The base is the fixed foot of a vibratory feeder's drive. Sizes are in mm from the frame's floor, midway between two M5 screws; x points forward.
- M5 screws rise at x = ±53 and reach 8.2 in.
- Leaf springs, 34 wide, clamp flat on both ends, leaning 20° rearward through x = ±62.5 at 8.7 high. M4 screws, 22 apart and 11.5 high, reach 6.5 in. Above 17.46 the leaves are free.
- The magnet's bracket stands 5 high, from x = −42.9 to −20.6, and slides ±1.5. Its M4 screws at (−35.6, ±11) reach 4.4 down. The coil hangs to 6.8.
- Stop the armature after 1 mm forward. Its front is at x = 13.8, its lower edge 14.8 high.
- A cable clip, 6.6 thick, takes an M3 screw on the right side at x = −53.4, 5.5 high. Frame walls: y = ±26.
- Leaf force: ±92 N at 100 Hz, about 350 N under a leaning hand.
- Counter-mass: 0.35 kg or more.
- Dry room; 1,000 a year.

Two leaf packs must stand parallel on this block, with a magnet between them. I saw it from mild steel bar and mill it, which gives flat, parallel seats. It weighs 53.5 cm³ × 7.85 = 0.42 kg; aluminium would give only 0.14 kg.

Seen from the side it is a parallelogram with both ends at 20°. Its top is 17.46 high, exactly where the leaves' free length begins.

A recess 60 long runs across the full width. Its 5 mm floor carries the bracket, holds the M4 threads and clears the coil by 1.8. The recess's front wall is also the stop: it stands 1 mm ahead of the armature and rises 2.7 past its lower edge, so no separate stop is needed.

The block is 38.1 wide. That supports the whole 34 mm leaf and leaves 6.95 beside it for the 6.6 mm clip. The threaded holes for leaves and frame are over 2 mm deeper than their screws reach. Zinc plating keeps rust off.

The model, in build123d:

```python
"""Base. The front wall of the recess limits the armature's forward travel.

The solid's origin is midway between the M5 screws at half the block's height, 8.73 above the frame's floor.
"""

from math import cos, radians, tan
from build123d import *

TABLE = 62
HOUSING_FLOOR = 8
DECK_T = 6.35
DECK_TOP = TABLE + 72
DECK_Z = DECK_TOP - DECK_T
LEAN, DRIVE_X, DRIVE_L, DRIVE_W = 20, -145.5, 125, 38.1
AIR_GAP = 0.6
LIMIT_GAP = 1
BASE_H, BLOCK_H, RECESS_FLOOR, RECESS_REAR = 17.462, 14.287, 5, -183
BASE_Z, BLOCK_Z = TABLE + HOUSING_FLOOR, DECK_Z - BLOCK_H
OPENING = BLOCK_Z - BASE_Z - BASE_H
BASE_X = DRIVE_X + (OPENING + BASE_H) / 2 * tan(radians(LEAN))
THROW = Vector(1, 0, 0).rotate(Axis.Y, -LEAN)
BASE_SCREWS, BASE_THREAD = [(-53, 0), (53, 0)], 11
CLAMP_W = 12.7
SEAT_PITCH = 22
SEAT_THREAD = 9
ARMATURE_X = -128.5
ARMATURE_T = 9.3
POLE_X, LIMIT_X = ARMATURE_X - ARMATURE_T / 2 - AIR_GAP, ARMATURE_X + ARMATURE_T / 2 + LIMIT_GAP
CLIP_X = -191
CLIP_Z = 5.5
CLIP_THREAD = 8
BRACKET_SLOTS = [(-39.5, -11), (-39.5, 11)]


def seats(height, side):
    """The middle of the screw row on each sloping end of a block; side +1 is by its top edge."""
    z = side * (height / 2 - CLAMP_W / 2 * cos(radians(LEAN)))
    return [Plane((s * DRIVE_L / 2 - z * tan(radians(LEAN)), 0, z), (0, s, 0), THROW * s) for s in (1, -1)]


def spring_block(height, side):
    shift = height / 2 * tan(radians(LEAN))
    with BuildPart() as block:
        with BuildSketch(Plane.XZ):
            Polygon(*[(i * DRIVE_L / 2 - k * shift, k * height / 2) for i, k in ((-1, -1), (1, -1), (1, 1), (-1, 1))], align=None)
        extrude(amount=DRIVE_W / 2, both=True)
        with Locations(*seats(height, side)), GridLocations(SEAT_PITCH, 0, 2, 1):
            Hole(4 / 2, SEAT_THREAD)
    return block.part


CLIP_SEAT = Pos(CLIP_X - BASE_X, -DRIVE_W / 2, CLIP_Z - BASE_H / 2) * Rot(X=90)

blank = spring_block(BASE_H, 1)
with BuildPart() as base:
    add(blank)
    with Locations((RECESS_REAR - BASE_X, 0, RECESS_FLOOR - BASE_H / 2)):
        Box(LIMIT_X - RECESS_REAR, DRIVE_W, BASE_H, align=(Align.MIN, Align.CENTER, Align.MIN), mode=Mode.SUBTRACT)
    with Locations(Pos(POLE_X - BASE_X)), Locations(*BRACKET_SLOTS):
        Hole(4 / 2)
    with Locations(Pos(Z=-BASE_H / 2) * Rot(X=180)), Locations(*BASE_SCREWS):
        Hole(5 / 2, BASE_THREAD)
    with Locations(CLIP_SEAT):
        Hole(3 / 2, CLIP_THREAD)

result = base.part
```
